- End foot for the stand of a portable site lamp that weighs 2.4 kg and stands on four of them.
- Fits the sawn end of a level steel tube, 20 mm outside and 1.5 mm thick. The last 80 mm of the tube is free.
- Must hold the tube at least 2 mm off the floor and cover its sharp end.
- One foot may take the whole 24 N when the lamp is set down askew. It must grip smooth floors, and stay on when the lamp is dragged.
- Goes on by hand, without tools.
- Sun, rain and frost.
- 200,000 a year.

EPDM rubber grips the floor and stands up to sun and frost. It is pressed in a mould that parts at the foot's mouth, so the twelve ribs run along the pull.

The 19 mm bore stretches by 1 mm over the tube, which holds the foot without glue. Two rings inside, 6 and 12 mm from the mouth, stand 0.4 mm proud and bite harder; the rubber stretches off the core past them. The bore is 23 mm deep, and a 3 mm floor covers the sawn edge.

Outside, the barrel is 26 mm across at its widest, 8 mm from the mouth, which holds the tube 3 mm off the floor. The ribs stand 0.8 mm above the flutes between them.

The part in CadQuery (millimetres):

```python
"""Foot, drawn upright with its mouth at z = 0 and its closed end on top; on the lamp its axis lies level."""

import math

import cadquery as cq

BLEND = 0.5
FOOT_L, FOOT_D, FOOT_BELLY, FOOT_CROWN_R = 26, 26, 8, 130
FLUTES, FLUTE_DEPTH = 12, 0.8
FOOT_FLOOR, FOOT_BORE, FOOT_RINGS, FOOT_RING_R = 3, 19, (6, 12), 0.4


def foot_barrel(less):
    crown_r = FOOT_CROWN_R - less
    crown_x = FOOT_D / 2 - FOOT_CROWN_R
    bottom_x = crown_x + math.sqrt(crown_r**2 - FOOT_BELLY**2)
    top_x = crown_x + math.sqrt(crown_r**2 - (FOOT_L - FOOT_BELLY) ** 2)
    half = (
        cq.Sketch()
        .segment((0, 0), (bottom_x, 0))
        .arc((bottom_x, 0), (crown_x + crown_r, FOOT_BELLY), (top_x, FOOT_L))
        .segment((top_x, FOOT_L), (0, FOOT_L))
        .segment((0, FOOT_L), (0, 0))
        .assemble()
        .vertices("not <X")
        .fillet(BLEND)
    )
    return cq.Workplane("XZ").placeSketch(half).revolve(360, (0, 0, 0), (0, 1, 0))


# ribs
rib_tip = 4.8 / 2 - 3.6 / math.tan(math.radians(68))
rib = (
    cq.Workplane()
    .polyline([(-1.8, -2.4), (1.8, -rib_tip), (1.8, rib_tip), (-1.8, 2.4)])
    .close()
    .extrude(FOOT_L)
    .val()
)
ribs = (
    cq.Workplane()
    .polarArray(FOOT_D / 2 - 1, 0, 360, FLUTES)
    .eachpoint(lambda loc: rib.moved(loc), combine=True)
)

foot = (
    ribs.intersect(foot_barrel(0))
    .union(foot_barrel(FLUTE_DEPTH))
    .cut(cq.Workplane().circle(FOOT_BORE / 2).extrude(FOOT_L - FOOT_FLOOR))
)
for z in FOOT_RINGS:  # rings that grip the leg
    foot = foot.union(
        cq.Workplane(
            obj=cq.Solid.makeTorus(
                FOOT_BORE / 2, FOOT_RING_R, cq.Vector(0, 0, z), cq.Vector(0, 0, 1)
            )
        )
    )

result = foot
```
